- A removable panel in the front guard of a robot cell; operators look in through it.
- It hangs between two 60 mm square posts with centres 1,065 mm apart, and shares each post's front face with a neighbouring panel.
- M5 screws come through the posts from inside the cell, 16 mm from each post's centre line, 720 and 1,700 mm over the floor.
- The gap under it must stay below 180 mm. A cable duct's underside lies at 1,900 mm.
- It carries a 4 mm polycarbonate pane that laps its opening by 22 mm and is held every 250 mm or closer. Nothing may stand out in front.
- Snap-in grips need 90 x 40 mm holes.
- A 1.5 kg bar may hit it at 7.5 m/s.
- 40 a year.

The panel is a tray of 2 mm DC01, laser-cut and folded: 1,063 mm wide, so neighbours stand 2 mm apart, and from 170 to 1,790 mm high. Folds stiffen the thin sheet on all four sides.

The side walls are 32 mm deep and return in 26 mm lips that lie on the posts. Clinch nuts in the lips, 15 mm from the panel's edge, take the screws, so it comes off only from inside. The lips are bent first, while the brake can still reach them.

The window is 943 x 630 mm, from 1,100 to 1,730 mm, for people standing. Fourteen flush studs hold the pane from behind, at most 241 mm apart, so a blow bears on it all round. The 987 mm pane passes between the lips with 12 mm to spare at each side.

The bare sheet weighs about 21 kg, hence two grips, 690 mm apart.

CAD program (FreeCAD, mm):

```python
"""Front panel B: x = 0 is midway between its posts, y is the height over the floor, and z runs from its front face into the cell."""

import math
import FreeCAD as App
import Part
from FreeCAD import Vector

POST_SCREW, POST_FRONT = 16, (720, 1700)
START, END = -590, 475  # the posts that it spans
T, DEEP, LIP, GAP = 2, 32, 26, 2
LOW, TOP, SILL, HEAD = 170, 1790, 1100, 1730  # the gap over the floor is under 180, ISO 13857
MARGIN, GRIP_HEIGHT = 60, 945
PANE_LAP, PANE_PITCH = 22, 250  # held all round on flush studs, no further apart than the pitch
GRIP = (90, 40)
EDGE_BREAK = 0.3  # on cut edges that a hand meets; blanks that are too large to tumble are brushed on both sides
CLINCH_HOLE = 6.4
LIP_SCREW = POST_SCREW - GAP / 2


def drill(sheet, points, top, d, depth):
    """Holes that go down from a plane."""
    return sheet.cut([Part.makeCylinder(d / 2, depth, Vector(x, y, top - depth)) for x, y in points])


def folded(path, t, run):
    """Sheet bent along a path, with the metal on the path's left; run is its length and direction."""
    r = t
    normal = run / run.Length
    ways = [(b - a) / (b - a).Length for a, b in zip(path, path[1:])]
    lefts = [normal.cross(way) for way in ways]
    inner = [p + (a + b) * (t / (1 + a.dot(b))) for p, a, b in zip(path, lefts[:1] + lefts, lefts + lefts[-1:])]
    sheet = Part.Face(Part.makePolygon(path + inner[::-1] + path[:1])).extrude(run)
    for corners, radius in ((path[1:-1], r + t), (inner[1:-1], r)):
        middles = [corner + run * 0.5 for corner in corners]
        bends = [e for e in sheet.Edges if any((e.CenterOfMass - m).Length < 0.001 for m in middles)]
        sheet = sheet.makeFillet(radius, bends)
    return sheet


def rounded_slab(x, y, length, width, t, r):
    """Plate centred on x and y, with rounded corners."""
    slab = Part.makeBox(length, width, t, Vector(x - length / 2, y - width / 2, 0))
    return slab.makeFillet(r, [e for e in slab.Edges if e.BoundBox.ZLength > t / 2])


def break_edges(sheet, t, size):
    """Chamfers a sheet's cut edges on both sides; small holes, for screws, studs and clinch nuts, stay square."""
    cut, skin = [], []
    for face in sheet.Faces:
        is_cut = 2 * face.Area < t * sum(edge.Length for edge in face.Edges)
        (cut if is_cut else skin).extend(face.Edges)
    rims = [edge for edge in sheet.Edges
            if any(edge.isSame(other) for other in cut) and any(edge.isSame(other) for other in skin)]
    return sheet.makeChamfer(size, [edge for edge in rims if not (edge.isClosed() and edge.Curve.Radius < 7.5)])


def spaced(low, top):
    count = math.ceil((top - low) / PANE_PITCH)
    return [low + (top - low) * k / count for k in range(count + 1)]


w = END - START - GAP
window = w - 2 * MARGIN

reach = (window + PANE_LAP) / 2
xs, ys = spaced(-reach, reach), spaced(SILL - PANE_LAP / 2, HEAD + PANE_LAP / 2)
pane_screws = [(x, y) for x in xs for y in ys if x in (xs[0], xs[-1]) or y in (ys[0], ys[-1])]
lip_screws = [(way * (w / 2 - LIP_SCREW), y) for way in (-1, 1) for y in POST_FRONT]
grips = [(-345, GRIP_HEIGHT), (345, GRIP_HEIGHT)]

low, top = LOW + 3 * T, TOP - 3 * T
sides = folded([Vector(x, top, z) for x, z in (
    (LIP - w / 2, DEEP), (-w / 2, DEEP), (-w / 2, 0), (w / 2, 0), (w / 2, DEEP), (w / 2 - LIP, DEEP))],
    T, Vector(0, low - top, 0))
ends = folded([Vector(3 * T - w / 2, y, z) for y, z in (
    (LOW, DEEP - 2 * T), (LOW, 0), (TOP, 0), (TOP, DEEP - 2 * T))],
    T, Vector(w - 6 * T, 0, 0))
panel = sides.fuse(ends).removeSplitter()

openings = [rounded_slab(0, (SILL + HEAD) / 2, window, HEAD - SILL, T, 3)]
openings += [rounded_slab(x, y, GRIP[0], GRIP[1], T, 3) for x, y in grips]
panel = panel.cut(openings)
panel = drill(panel, pane_screws, T, 5, T)
panel = drill(panel, lip_screws, DEEP, CLINCH_HOLE, T)

result = break_edges(panel, T, EDGE_BREAK)
Part.show(result)
```
